One boom section slides inside another, and this is the bearing at the outer section's mouth, on the slanted faces. The gap between the two painted steel faces is 5.4 mm, and the inner section's flat is about 31 mm wide between its bend and its weld seam. The pad is held from outside through two 6.6 mm holes in the wall, 28 mm apart along the boom, as nobody can reach inside. With the load straight ahead it carries up to 12 kN while the section moves 800 mm at 80 mm/s, greased, outdoors. Each boom has four such places, so 240 a year.

It slides on painted steel under load and gets wet, so I use acetal: it runs well with grease and hardly swells. It is laser cut from 5 mm sheet, and at 5 mm it leaves 0.4 mm of play in the gap. Such sheet often comes a few tenths thicker, and bent and welded sections stray by as much, so each pad is faced to suit its boom.

The pad is 90 mm long and 30 mm wide, so it stays on the flat and off both bend and seam. Two 16 mm holes, 28 mm apart, take pressed-in threaded brass inserts thinner than the pad. The screws come from outside and pull the inserts against the wall, with no metal at the sliding face. The large holes also spread the drag of the moving section, which a bare screw would put on a small edge of plastic.

The area left is about 2,280 mm², so 12 kN gives 5.3 MPa on average. The corners have a 4 mm radius.

The part in CadQuery (millimetres):

```python
"""Front pad."""

import cadquery as cq

PAD_L = 90
PAD_T = 5
NARROW_PAD = 30
PAD_HOLES = [(-14, 0), (14, 0)]
INSERT = (6, 16, 4)  # thread, diameter and length of the inserts that take a front pad's drag


result = (
    cq.Workplane("XY")
    .box(PAD_L, NARROW_PAD, PAD_T, centered=(True, True, False))
    .edges("|Z")
    .fillet(4)
    .faces(">Z")
    .workplane(origin=(0, 0, PAD_T))
    .pushPoints(PAD_HOLES)
    .hole(INSERT[1])
)
```
